Design the arm that links the handle of a hand-cranked sausage stuffer to its drive hub. Take the hub's axis and outer face as datum.

- The arm sits on the hub's face; the hub is steel, 20 mm across.
- An M5 wing screw passes through on the axis. Its wings span 26 mm, and fingers must get round them.
- The grip's pin stands 189 mm from the axis. Its 10 mm shoulder seats 31 mm out from the datum face, and its 7 mm tail goes through the arm.
- The hand pushes with up to 50 N in any direction, including along the pin.
- Greasy hands, frequent wiping, no sharp edges.

Twenty thousand a year are needed.

Pushing along the pin is the hard case, because it bends the arm across its thin side. At the hub's edge the moment is 50 N x 179 mm = 9 N·m. A 20 x 4 mm section takes it at 168 MPa, under half the yield of S355. At 3 mm it would be 298 MPa, too close to 355.

The arm is blanked and pierced from S355 strip, bent in a die, tumbled to break the edges, and nickel plated after it is welded to the hub.

Two bends step it out by 27 mm, which with its own thickness puts the pin's seat at 31 mm. The first knee is 46 mm from the axis, so about 42 mm stays flat for fingers round the wing screw. The inside radius is 12 mm, three times the thickness, and both holes lie well away from the bends. The holes are 5.5 and 7.1 mm. The ends are full rounds.

The model, in CadQuery:

```python
"""Crank arm. The hub's axis is the z axis; the hub's outer face is at z = -ARM_T / 2, and +z points outward."""

import math

import cadquery as cq

WING_HOLE = 5.5
CRANK_R = 189
ARM_W, ARM_T, ARM_OFFSET, ARM_KNEES, ARM_BEND_R = 20, 4, 27, (46, 87), 12
PIN_TAIL_D = 7
SLIP = 0.05
ARM_PATH = [(-ARM_W / 2, 0), (ARM_KNEES[0], 0), (ARM_KNEES[1], ARM_OFFSET), (CRANK_R + ARM_W / 2, ARM_OFFSET)]


def bent_bar(path, width, thickness, radius):
    """Flat bar along an (x, z) centre line, bent to an inside radius."""
    start, knee1, knee2, end = path
    slope = math.atan2(knee2[1] - knee1[1], knee2[0] - knee1[0])
    setback = (radius + thickness / 2) * math.tan(slope / 2)  # knee to tangent point
    dx, dz = setback * math.cos(slope), setback * math.sin(slope)
    line = (
        cq.Workplane("XZ")
        .moveTo(*start)
        .lineTo(knee1[0] - setback, knee1[1])
        .tangentArcPoint((knee1[0] + dx, knee1[1] + dz), relative=False)
        .lineTo(knee2[0] - dx, knee2[1] - dz)
        .tangentArcPoint((knee2[0] + setback, knee2[1]), relative=False)
        .lineTo(*end)
        .wire()
    )
    return (
        cq.Workplane("YZ", origin=(start[0], 0, start[1]))
        .rect(width, thickness)
        .sweep(line)
    )


outline = (
    cq.Workplane("XY", origin=(0, 0, -ARM_T))
    .moveTo(CRANK_R / 2, 0)
    .slot2D(CRANK_R + ARM_W, ARM_W)
    .moveTo(0, 0)
    .circle(WING_HOLE / 2)
    .moveTo(CRANK_R, 0)
    .circle(PIN_TAIL_D / 2 + SLIP)
    .extrude(2 * ARM_OFFSET)
)

arm = bent_bar(ARM_PATH, ARM_W, ARM_T, ARM_BEND_R).intersect(outline, clean=True)

result = arm
```
